Job: hold an encoder's circuit board square to a spinning glass disc, behind a motor's rear shield. 20,000 a year, in air of 85 °C against a shield near 95 °C.

Datum: motor axis, z = 0 on the shield, depths negative.
- Shield: 18 mm register bore; 2.2 mm hole, 2 deep, at radius 16.5, 45°; M2 threads at (0, 19) and (0, -20).
- Board: face at z = -13, 1.6 thick, held by M2 screws into those threads. Locating holes of 1.55 mm at radius 17.3, at 60° and 240°. Its readers, at -45° and 135°, must keep their height.
- Disc: 30 mm, from z = -9.5 to -10.5. It goes in after this part, with a 14 mm shim at the centre.
- Loose wires lie on the -x side.
- Cover: leaves a 37 mm square and, within x = ±11.5, ±26 in y, less R3.5 bosses at (11.3, ±22.3) and (-17.7, ±17.7).

The readers' gap depends on this part's height at 95 °C, so I use PPS-GF40, which creeps little there. It is injection moulded in a two-plate tool.

A 2 mm plate lies on the shield. A 17.8 mm spigot centres it and a 2 mm peg clocks it. The spigot is bored to 15.2 mm, to pass the shim.

Two hollow posts carry the screws, and the uneven threads allow only one way round. Four slim rests meet the board at z = -13: two at the readers' angles, and two that end in 1.4 mm pegs for the locating holes. All stand at least 1 mm clear of the disc's edge.

On the -x side a fence 13 mm wide reaches to z = -12.5, past the disc, and keeps the wires off it.

The screw holes widen from 2.4 mm at the board toward the shield, so the mould's pins draw out.

The part in CadQuery (millimetres):

```python
"""Encoder frame. z = 0 lies on the rear shield; posts and rests hang from it to the board."""

import math
import cadquery as cq

DOWEL_D = 2
REGISTER_D = 18  # centres the encoder frame
MOULD_PLAY = 0.1
PCB_T = 1.6
TRACK_ANGLES = (-45, 135)
FRAME_D, FRAME_W, FRAME_T, FRAME_SPIGOT_H, FRAME_WALL = 38, 32.6, 2, 1.5, 1.4
FRAME_POSTS = [(0, 19), (0, -20)]
FRAME_POST_D = 5.8
REST_R, REST_D, PEG_ANGLES = 17.3, 2.6, (60, 240)  # the board rests at each reader, and on two pegs that locate it
PEG_D = 1.4
FRAME_PEG_R = 16.5
FRAME_PEG_ANGLE = 45
FENCE_X, FENCE_T, FENCE_W, FENCE_DEPTH = -16.9, 1.6, 13, 12.5  # keeps the wires off the disc
BOARD_DEPTH = 13
BOARD_HOLE = 2.2
MOULD_DRAFT = 0.75


def lean(depth, angle):
    return depth * math.tan(math.radians(angle))


def turn(x, y, angle):
    c, s = math.cos(math.radians(angle)), math.sin(math.radians(angle))
    return (x * c - y * s, x * s + y * c)


PEGS = [turn(REST_R, 0, angle) for angle in PEG_ANGLES]
FRAME_PEG = turn(FRAME_PEG_R, 0, FRAME_PEG_ANGLE)


def frame_pockets():
    """The screw holes, which widen toward the rear shield."""
    return (
        cq.Workplane("XY")
        .pushPoints(FRAME_POSTS)
        .circle(BOARD_HOLE / 2 + 0.1 + lean(BOARD_DEPTH, MOULD_DRAFT))
        .extrude(-BOARD_DEPTH, taper=MOULD_DRAFT)
    )


plate = (
    cq.Workplane("XY")
    .circle(FRAME_D / 2)
    .extrude(-FRAME_T)
    .intersect(cq.Workplane("XY").rect(FRAME_W, FRAME_D + 1).extrude(-FRAME_T))
    .union(cq.Workplane("XY").pushPoints(FRAME_POSTS).circle(FRAME_POST_D / 2 + 0.3).extrude(-FRAME_T))
    .union(cq.Workplane("XY").center(FENCE_X, 0).rect(FENCE_T, FENCE_W).extrude(-FRAME_T))
)

fence = (
    cq.Workplane("XY", origin=(FENCE_X, 0, -FRAME_T))
    .placeSketch(cq.Sketch().rect(FENCE_T, FENCE_W).vertices().fillet(FENCE_T / 3))
    .extrude(FRAME_T - FENCE_DEPTH, taper=MOULD_DRAFT)
)

posts = (
    cq.Workplane("XY", origin=(0, 0, -FRAME_T))
    .pushPoints(FRAME_POSTS)
    .circle(FRAME_POST_D / 2)
    .extrude(FRAME_T - BOARD_DEPTH, taper=MOULD_DRAFT)
)
rests = (
    cq.Workplane("XY", origin=(0, 0, -FRAME_T))
    .pushPoints(PEGS + [turn(REST_R, 0, a) for a in TRACK_ANGLES])
    .circle(REST_D / 2)
    .extrude(FRAME_T - BOARD_DEPTH, taper=MOULD_DRAFT)
)
pegs = (
    cq.Workplane("XY", origin=(0, 0, -BOARD_DEPTH))
    .pushPoints(PEGS)
    .circle(PEG_D / 2)
    .extrude(-PCB_T)
    .faces("<Z")
    .edges()
    .chamfer(0.3)
)

spigot = (
    cq.Workplane("XY")
    .circle(REGISTER_D / 2 - MOULD_PLAY)
    .extrude(FRAME_SPIGOT_H)
    .faces(">Z")
    .edges()
    .chamfer(0.3)
)
dowel = (
    cq.Workplane("XY")
    .center(*FRAME_PEG)
    .circle(DOWEL_D / 2)
    .extrude(FRAME_SPIGOT_H)
    .faces(">Z")
    .edges()
    .chamfer(0.3)
)

bore = (
    cq.Workplane("XY", origin=(0, 0, -FRAME_T - 1))
    .circle(REGISTER_D / 2 - FRAME_WALL)
    .extrude(FRAME_T + FRAME_SPIGOT_H + 2)
)

result = (
    plate.union(fence)
    .union(posts)
    .union(rests)
    .union(pegs)
    .union(spigot)
    .union(dowel)
    .cut(bore)
    .cut(frame_pockets())
)
```
